Front end of a servo motor: it bolts the motor to a machine and carries the main bearing. Stations run rearwards from the mounting face; y is up.

- Machine: pilot 130 j6, 3.5 high; four 11 mm holes on a 165 circle, on the diagonals.
- Bearing 35 x 80 x 21 from 17.5 to 38.5, held both ways; its outer ring is 69 inside. The shaft has a 44 collar behind it.
- Housing: face at 30, bore 128, 140 across, flat top at y = 68.5. It has M4 threads on a 140.6 circle, 9° either side of each diagonal, and a 3 mm dowel at (28, 63) standing out 5.
- Windings begin at 48.
- M4 earth stud on top at station 12.
- Load: 1530 N radial, 25 in front of the face, which puts 2,070 N on the bearing; 306 N axial.
- IP54 joint to the housing. Low weight.
- 3,000 a year.

The flange needs a stiff hub inside a light shell, with ribs and a deep cored room. A356 cast in a gravity die gives that shape, and its faces and fits are turned.

A 5 mm web joins hub and rim. The bearing force acts 21.5 mm behind it, a moment of 45 N m, which bends the web to about 9 MPa before the six ribs are counted.

The bearing seat ends in a 70 mm shoulder that touches only the outer ring. In front, a groove of 83.5 x 2.65 takes a circlip, with 1.65 mm left for a shim. The hub wall is still 5.4 mm there.

A 127.98 mm spigot, 8 long, centres the housing. Its 124.8 mm groove squeezes a 2 mm O-ring by a fifth. The M4 screw heads sit in bores 4.8 deep, so they stay 0.8 below the mounting face. The hub stops at 42, clear of the windings.

The model, in build123d:

```python
"""Front flange."""

import functools
import math
from build123d import *

PITCH = {3: 0.5, 4: 0.7, 5: 0.8, 8: 1.25}
CLEAR = {3: 3.4, 4: 4.5, 5: 5.5}
LEAD_IN, EDGE_BREAK = 0.5, 0.3
DRAFT_OUT = 1.2
DRAFT_IN = 2.5
DOWEL_L = 10
DOWEL_SLIP = 3.1
BODY_R, BODY_TOP, TOP_FLAT = 70, 68.5, 72
TOP_LOBE = 61.3  # where the top's slope meets the corner relief
RELIEF = 47.2  # corner reliefs for the mounting bolts, from the axis
LOBE, LOBE_TIP = (63, 43.5), 60
BOLT_CIRCLE, BOLT_HOLE = 165, 11  # IEC 60072 FF165
TIE_CIRCLE, TIE_SPREAD = 140.6, 9  # eight M4 screws, a pair beside each corner
BOLT = BOLT_CIRCLE / 2 * math.cos(math.radians(45))
BOLTS = [(sx * BOLT, sy * BOLT) for sx, sy in ((1, 1), (-1, 1), (-1, -1), (1, -1))]


def polar(r, angle):
    return (r * math.cos(math.radians(angle)), r * math.sin(math.radians(angle)))


TIES = [polar(TIE_CIRCLE / 2, corner + side * TIE_SPREAD) for corner in range(45, 360, 90) for side in (-1, 1)]
PLATE_W, PLATE_T, PLATE_CORNER = 137, 11.5, 11
FLANGE_L = 30
PILOT_D, PILOT_H = 130, 3.5  # IEC 60072 FF165, j6
RECESS_D, RECESS_FLOOR, RECESS_DRAFT = 121, 4, 8
HUB_D, HUB_FACE, HUB_END = 94, 1, 42
TIE_BORE, TIE_SEAT = 8.5, 4.8
WEB_T, RIB_T, RIB_COUNT = 5, 3.5, 6
SPIGOT_L, SPIGOT_BORE, SPIGOT_PLAY = 8, 120, 0.02  # the mean of H7/j6, a transition fit that the screws draw in
O_RING_CORD, O_RING_GROOVE, O_RING_AT = 2, (124.8, 2.7), 33.6
FLANGE_DOWEL = (28, 63)
STUD_AT, STUD_HIGH, STUD_L, STUD_FACE, STUD_SPOT = 12, 12, 20, 68, 10
STUD_BOSS = (9, 18)
FRONT_BEARING, FRONT_BEARING_AT, FRONT_SHOULDER = (35, 80, 21), 17.5, 70
SHIM = (63, 79.9, 1.65)  # chosen to fill what the circlip leaves
BORE_CLIP = dict(groove=83.5, t=2.5, lug=8.5, b=7, hole=3, gap=10)  # DIN 472
BORE_CLIP_SLOT = 2.65
FRONT_BEARING_END = FRONT_BEARING_AT + FRONT_BEARING[2]
STATOR_D = 128
UP, DOWN = (Align.CENTER, Align.CENTER, Align.MIN), (Align.CENTER, Align.CENTER, Align.MAX)


def slope(angle):
    return math.tan(math.radians(angle))


def hole_depths(d, engaged):
    """How deep a blind hole is tapped and drilled for a screw that goes so far in."""
    tapped = math.ceil((engaged + 1.5 * PITCH[d]) * 10 + 0.5) / 10
    return tapped, math.ceil((tapped + 1.5 * PITCH[d]) * 10 + 0.5) / 10


def tap_drill(d):
    return round(d - PITCH[d] + 0.01, 1)


def tapped_hole(d, engaged):
    """A blind tapped hole down from each current location."""
    tapped, drilled = hole_depths(d, engaged)
    Cylinder(d / 2, tapped, align=DOWN, mode=Mode.SUBTRACT)
    Cylinder(tap_drill(d) / 2, drilled, align=DOWN, mode=Mode.SUBTRACT)


def facing_down(points, z):
    return [Location((x, y, z), (180, 0, 0)) for x, y in points]


def facing_up(points, z):
    return [Location((x, y, z)) for x, y in points]


def turned(points):
    """Half section (r, z) for a revolve about z."""
    with BuildSketch(Plane.XZ) as half:
        with BuildLine():
            Polyline(*points, close=True)
        make_face()
    return half.sketch


def rim_of(part, z):
    """The outline of the part's flat face at that height."""
    return part.faces().filter_by(Plane.XY).sort_by(lambda face: abs(face.center().Z - z))[0].outer_wire()


def broken_mouth(d):
    """Breaks the edge of a hole that goes down from each current location."""
    Cone(d / 2 - EDGE_BREAK, d / 2 + EDGE_BREAK, 2 * EDGE_BREAK, align=DOWN, mode=Mode.SUBTRACT)


def body_outline(belly=BODY_R):
    """Section of the motor: three bulged sides, a flat top, and four corner reliefs."""
    def tangent(radius):
        return polar(radius, math.degrees(math.atan2(LOBE[1], LOBE[0]) - math.acos(radius / math.hypot(*LOBE))))

    (tx, ty), (bx, by), r = tangent(BODY_R), tangent(belly), BOLT - RELIEF
    with BuildSketch() as outline:
        with BuildLine():
            Line((TOP_FLAT / 2, BODY_TOP), (-TOP_FLAT / 2, BODY_TOP))
            ThreePointArc((-by, -bx), (0, -belly), (by, -bx))
            for s in (1, -1):
                Polyline((s * TOP_FLAT / 2, BODY_TOP), (s * RELIEF, TOP_LOBE), (s * RELIEF, BOLT))
                Polyline((s * RELIEF, -BOLT), (s * RELIEF, -LOBE_TIP), (s * LOBE[1], -LOBE[0]), (s * by, -bx))
                ThreePointArc((s * tx, ty), (s * BODY_R, 0), (s * tx, -ty))
                for v in (1, -1):
                    RadiusArc((s * RELIEF, v * BOLT), (s * BOLT, v * RELIEF), -s * v * r)
                    Polyline((s * BOLT, v * RELIEF), (s * LOBE_TIP, v * RELIEF), (s * LOBE[0], v * LOBE[1]), (s * tx, v * ty))
        make_face()
    return outline.sketch


STUD_ENGAGED = STUD_FACE - (BODY_TOP + STUD_HIGH - STUD_L)
DOWEL_DEEP = DOWEL_L / 2
POCKET_FLOOR, SPIGOT_END = RECESS_FLOOR + WEB_T, FLANGE_L + SPIGOT_L
BORE_CLIP_AT = FRONT_BEARING_AT - SHIM[2] - BORE_CLIP["t"]  # the circlip bears on the front wall of its groove
BORE_CLIP_END = BORE_CLIP_AT + BORE_CLIP_SLOT


@functools.cache
def flange_casting(stock=0.0):
    """The flange before bores, grooves and holes; stock lies on the faces that are turned."""
    hub_root = HUB_D / 2 + 0.5
    with BuildPart() as casting:
        with BuildSketch():
            with Locations((0, (BODY_TOP - BODY_R) / 2)):
                RectangleRounded(PLATE_W, BODY_TOP + BODY_R, PLATE_CORNER)
        extrude(amount=PLATE_T, taper=DRAFT_OUT)
        extrude(body_outline(belly=BODY_R - 0.2), amount=FLANGE_L + stock, taper=DRAFT_OUT)
        if stock:
            extrude(casting.faces().sort_by(Axis.Z)[0], amount=stock)
        lean = slope(DRAFT_IN) * bool(stock)
        pilot, spigot = PILOT_D / 2 + stock, (STATOR_D - SPIGOT_PLAY) / 2 + stock
        revolve(turned([(0, -PILOT_H - stock), (pilot, -PILOT_H - stock), (pilot + PILOT_H * lean, -stock), (0, -stock)]), Axis.Z)
        revolve(turned([(0, FLANGE_L), (spigot + SPIGOT_L * lean, FLANGE_L), (spigot, SPIGOT_END + stock), (0, SPIGOT_END + stock)]), Axis.Z)
        # recess in the face, round the bearing hub
        front = -PILOT_H - stock
        with BuildSketch(Plane.XZ) as recess:
            with BuildLine():
                Polyline((0, front), (RECESS_D / 2 + stock * slope(RECESS_DRAFT), front), (RECESS_D / 2 - (PILOT_H + RECESS_FLOOR) * slope(RECESS_DRAFT), RECESS_FLOOR),
                         (HUB_D / 2 + (RECESS_FLOOR - HUB_FACE) * slope(RECESS_DRAFT), RECESS_FLOOR), (HUB_D / 2 - stock * slope(RECESS_DRAFT), HUB_FACE - stock), (0, HUB_FACE - stock), close=True)
            make_face()
            fillet(recess.vertices().group_by(Axis.Y)[-1], 1.5)
        revolve(axis=Axis.Z, mode=Mode.SUBTRACT)
        # cored room between hub and wall, with ribs and a boss for the earth stud
        hub_end = hub_root - (HUB_END - POCKET_FLOOR) * slope(DRAFT_IN)
        revolve(turned([(0, POCKET_FLOOR), (hub_root, POCKET_FLOOR), (hub_end, HUB_END), (0, HUB_END)]), Axis.Z)
        with BuildSketch(Plane.XZ) as room:
            with BuildLine():
                Polyline((hub_root, POCKET_FLOOR), (SPIGOT_BORE / 2 - (SPIGOT_END - POCKET_FLOOR) * slope(DRAFT_IN), POCKET_FLOOR),
                         (SPIGOT_BORE / 2 + (HUB_END - SPIGOT_END) * slope(DRAFT_IN), HUB_END), (hub_end, HUB_END), close=True)
            make_face()
            fillet(room.vertices().group_by(Axis.Y)[0], 2)
        revolve(axis=Axis.Z, mode=Mode.SUBTRACT)
        span = (FRONT_BEARING[1] / 2 + 2, SPIGOT_BORE / 2 + 3)
        with BuildSketch(Plane.XY.offset(POCKET_FLOOR - 1)):
            with PolarLocations(sum(span) / 2, RIB_COUNT):
                Rectangle(span[1] - span[0], RIB_T + 1)
        extrude(amount=FLANGE_L - POCKET_FLOOR - 3, taper=DRAFT_IN)
        with BuildSketch(Plane.XY.offset(POCKET_FLOOR - 1)):
            with Locations((0, sum(span) / 2)):
                Rectangle(STUD_BOSS[0], span[1] - span[0])
        extrude(amount=STUD_BOSS[1] - POCKET_FLOOR, taper=DRAFT_IN)
    return casting.part


def flange_bore():
    """(r, z) of the front bearing's seat, from the hub's face to its end."""
    r, groove = FRONT_BEARING[1] / 2, BORE_CLIP["groove"] / 2
    return [(r + LEAD_IN, HUB_FACE), (r, HUB_FACE + LEAD_IN), (r, BORE_CLIP_AT), (groove, BORE_CLIP_AT), (groove, BORE_CLIP_END), (r, BORE_CLIP_END),
            (r, FRONT_BEARING_END), (FRONT_SHOULDER / 2, FRONT_BEARING_END), (FRONT_SHOULDER / 2, HUB_END)]


spigot = (STATOR_D - SPIGOT_PLAY) / 2
with BuildPart() as flange:
    add(flange_casting())
    revolve(turned([(0, HUB_FACE), *flange_bore(), (0, HUB_END)]), Axis.Z, mode=Mode.SUBTRACT)
    # lead-ins on pilot and spigot, and the O-ring's groove
    revolve(turned([(PILOT_D / 2 - LEAD_IN, -PILOT_H), (PILOT_D / 2, -PILOT_H), (PILOT_D / 2, LEAD_IN - PILOT_H)]), Axis.Z, mode=Mode.SUBTRACT)
    revolve(turned([(spigot - LEAD_IN, SPIGOT_END), (spigot, SPIGOT_END), (spigot, SPIGOT_END - LEAD_IN)]), Axis.Z, mode=Mode.SUBTRACT)
    with BuildSketch(Plane.XZ):
        with Locations((O_RING_GROOVE[0] / 2, O_RING_AT)):
            Rectangle(O_RING_CORD, O_RING_GROOVE[1], align=(Align.MIN, Align.CENTER))
    revolve(axis=Axis.Z, mode=Mode.SUBTRACT)
    with Locations(*BOLTS):
        Cylinder(BOLT_HOLE / 2, PLATE_T, align=UP, mode=Mode.SUBTRACT)
    with Locations(*TIES):
        Cylinder(TIE_BORE / 2, TIE_SEAT, align=UP, mode=Mode.SUBTRACT)
        Cylinder(CLEAR[4] / 2, FLANGE_L, align=UP, mode=Mode.SUBTRACT)
    with Locations((*FLANGE_DOWEL, FLANGE_L)):
        Cylinder(DOWEL_SLIP / 2, DOWEL_DEEP + 1, align=DOWN, mode=Mode.SUBTRACT)
    with Locations(Plane(origin=(0, STUD_FACE, STUD_AT), z_dir=(0, 1, 0))):
        Cylinder(STUD_SPOT / 2, 2, align=UP, mode=Mode.SUBTRACT)
        tapped_hole(4, STUD_ENGAGED)
    # the cut edges that a hand meets are broken
    for z in (0, HUB_FACE, FLANGE_L):
        chamfer(rim_of(flange, z).edges(), EDGE_BREAK)
    for places, d in (([*facing_down(BOLTS, 0), *facing_up(BOLTS, PLATE_T)], BOLT_HOLE), (facing_down(TIES, 0), TIE_BORE), (facing_down([(0, 0)], -PILOT_H), RECESS_D)):
        with Locations(*places):
            broken_mouth(d)

result = flange.part
```
